Until a fibre-optic module is put into service, its two ports must stay free of dust, and the cap that does this should stay in during transport yet come out with two fingers. The ports are 4.69 mm square, 6.25 mm apart and 11.1 mm deep from the module's flat front face; in the middle of each, a steel tube of 2.9 mm diameter holding the polished fibre end points forward, with its mouth 7.9 mm deep. Nothing may touch that fibre end. Under each port, a slot for the connector's latch is open at the front face too: 4.55 mm wide down to 3.6 mm below the port's axis, and 2.6 mm wide from there down to 5.1 mm. A handle's rails pass on both sides of the ports, 14.2 mm apart, and its crossbar closes the way 41 mm in front. The yearly need is 50,000, stored and shipped indoors.

Sealing on a steel tube and gripping a cast wall both want something elastic, so the plug is moulded in EPDM rubber, parted through its middle with a slide for the cups.

Two pegs, 4.4 mm square, enter the ports with 0.145 mm of play per side. Only small ribs on their flanks touch the walls, with 0.1 mm of squeeze each, so the grip there depends on four ribs and not on the whole peg. Each peg ends in a 2.8 mm cup that stretches over the 2.9 mm tube. With pegs 10.3 long and cups 3.0 deep, the cup overlaps the tube by 2.4 mm and its bottom stays 0.6 mm short of the mouth.

The cap is 13.8 mm wide and passes between the rails. Its collar lies against the module's front face and reaches 5.6 mm below the ports' axis, 0.5 mm past the latch slots. With a collar of only 3.4 mm, the lowest 1.7 mm of both slots would stay open and dust could get into the ports round the pegs; only the tubes would be closed, by the cups. The cap reaches 5.7 mm and so backs the thin collar over its whole height. Both reach as far above the axis, because nothing would stop a one-sided plug from going in upside down, with the slots open. The cap therefore stands 0.95 mm above the module's front, but the plug can go in either way up. Its handle reaches 14 mm forward and flares from 8.8 to 13 mm, with cross grooves on both faces, so that fingers don't slip off.

The model, in CadQuery:

```python
"""Dust plug. About the ports' axis."""

import cadquery as cq

PORT = 4.69
PORT_PITCH = 6.25
PORTS = (-PORT_PITCH / 2, PORT_PITCH / 2)  # transmit, receive
CASE_D = 2.9
CAP_X, CAP_W, CAP_H, COLLAR = -3.8, 13.8, 11.4, 0.5  # high enough to close the latch slots, either way up
HANDLE_X, HANDLE_W, HANDLE_NECK, HANDLE_T, FLARE_FROM, FLARE_TO = -14, 13, 8.8, 3, -8.3, -10.4
NOTCH_X, NOTCH_PITCH, NOTCH_W, NOTCH_DEEP, NOTCH_LENGTHS = -12.8, 1.6, 1.1, 0.7, (11.4, 11.4, 9.4, 7.2, 7.2, 7.2)
PEG, PEG_L, CUP_D, CUP_DEEP = 4.4, 10.3, CASE_D - 0.1, 3
CRUSH_X, CRUSH_L, CRUSH_D, CRUSH = 3.5, 5, 1, 0.1  # ribs that grip the ports' walls

half = [(CAP_X + 1, HANDLE_NECK / 2), (FLARE_FROM, HANDLE_NECK / 2), (FLARE_TO, HANDLE_W / 2), (HANDLE_X, HANDLE_W / 2)]
plug = (
    cq.Workplane("XY")
    .polyline([*half, *((x, -y) for x, y in reversed(half))])
    .close()
    .extrude(HANDLE_T / 2, both=True)
    .edges("|Z and (not >X)")
    .fillet(1)
    .faces("|Z")
    .edges()
    .fillet(0.3)
)

for k, length in enumerate(NOTCH_LENGTHS):
    notch = (
        cq.Workplane("XY", origin=(NOTCH_X + k * NOTCH_PITCH, 0, HANDLE_T / 2 - NOTCH_DEEP))
        .rect(NOTCH_W, length)
        .extrude(NOTCH_DEEP)
        .edges("|Z")
        .fillet(0.4)
    )
    plug = plug.cut(notch).cut(notch.mirror("XY"))

cap = (
    cq.Workplane("XY", origin=((CAP_X - COLLAR) / 2, 0, 0))
    .box(-CAP_X - COLLAR, CAP_W, CAP_H)
    .edges()
    .fillet(0.3)
)
# the collar runs on into the cap, past its rounded edges
collar = cq.Workplane("YZ").rect(CAP_W - 1, CAP_H - 0.2).extrude(-2 * COLLAR).edges("|X").fillet(0.5)
plug = plug.union(cap).union(collar)

ports = [(y, 0) for y in PORTS]
pegs = cq.Workplane("YZ").pushPoints(ports).rect(PEG, PEG).extrude(PEG_L).edges("|X").fillet(0.8)
# cups that cap the receptacles
cups = cq.Workplane("YZ", origin=(PEG_L, 0, 0)).pushPoints(ports).circle(CUP_D / 2).extrude(-CUP_DEEP)
plug = plug.union(pegs).cut(cups).faces(">X").edges().chamfer(0.2)

ribs = (
    cq.Workplane("YZ", origin=(CRUSH_X - CRUSH_L / 2, 0, 0))
    .pushPoints([(y + side * (PORT / 2 + CRUSH - CRUSH_D / 2), 0) for y in PORTS for side in (-1, 1)])
    .circle(CRUSH_D / 2)
    .extrude(CRUSH_L)
    .faces("|X")
    .edges()
    .chamfer(0.3)
)

result = plug.union(ribs)
```
